A small bought belt grinder, 2.4 kg, stands on a raised platform beside a training robot. The platform's top is wanted.

- Datum: the centre of four supporting posts, which stand at (±89, ±89) mm. They are 15.9 mm square with M5 threads in their tops.
- The grinder's foot is 6 mm thick and covers x from -93 to 57 and y from -52 to 52.
- M5 screws hold the foot at (-78, 36) and (30, 40). There is free space below.
- The foot overlaps no post screw, but these should still lie flush for cleaning.
- Grinding dust, vibration, indoor use.
- Make 100 a year.

Vibration decides the fastening here. Plain 5.5 mm holes let the grinder's screws pass through to lock nuts underneath, which hold better under shaking than a short thread in thin plate. Both holes are clear of the posts, so a spanner reaches the nuts. The four post screws shake too and have no lock nuts, so they must go in with thread locker.

The plate is 4.76 mm 6061-T6, 196 mm square, which covers the posts and leaves 9 mm from the centre of each post hole to the edge, or 3.4 mm of metal beside its countersink. Taken as a beam across the 178 mm between posts, it sags only 0.02 mm under the grinder's 24 N.

The corner holes are countersunk for M5 heads, which leaves a flat top that wipes clean. Cutting by laser gives the outline, a drill jig finishes the holes and countersinks, and the plate is tumbled and powder coated.

The part in OpenSCAD (millimetres):

```openscad
// Grinder plate.

$fn = 96;

SCREW = 5;
CLEAR = 5.5;
MODULE = [196, 196];
MODULE_TOP = 4.76;
POST_SET = 9;
GRINDER_SCREWS = [[-78, 36], [30, 40]];
eps = 0.01;

function corners(w, h) = [for (s = [[-1, -1], [1, -1], [1, 1], [-1, 1]]) [s[0] * w / 2, s[1] * h / 2]];

function post_places(size) = corners(size[0] - 2 * POST_SET, size[1] - 2 * POST_SET);

// A rectangular plate with corner radius r.
module pad(size, t, r) {
    linear_extrude(t)
        offset(r = r)
            square([size[0] - 2 * r, size[1] - 2 * r], center = true);
}

module bore(d, t) {
    translate([0, 0, -eps])
        cylinder(d = d, h = t + 2 * eps);
}

// A through hole for a countersunk screw whose head lies at t.
module countersunk(m, d, t) {
    head = 1.12 * m;
    sink = head - d / 2;
    rotate_extrude()
        polygon([
            [0, -eps],
            [d / 2, -eps],
            [d / 2, t - sink],
            [head + eps, t + eps],
            [0, t + eps]
        ]);
}

module module_top(size, t = MODULE_TOP) {
    difference() {
        pad(size, t, r = 2);
        for (p = post_places(size))
            translate(p) countersunk(SCREW, CLEAR, t);
        for (p = GRINDER_SCREWS)
            translate(p) bore(CLEAR, t);
    }
}

module_top(MODULE);
```
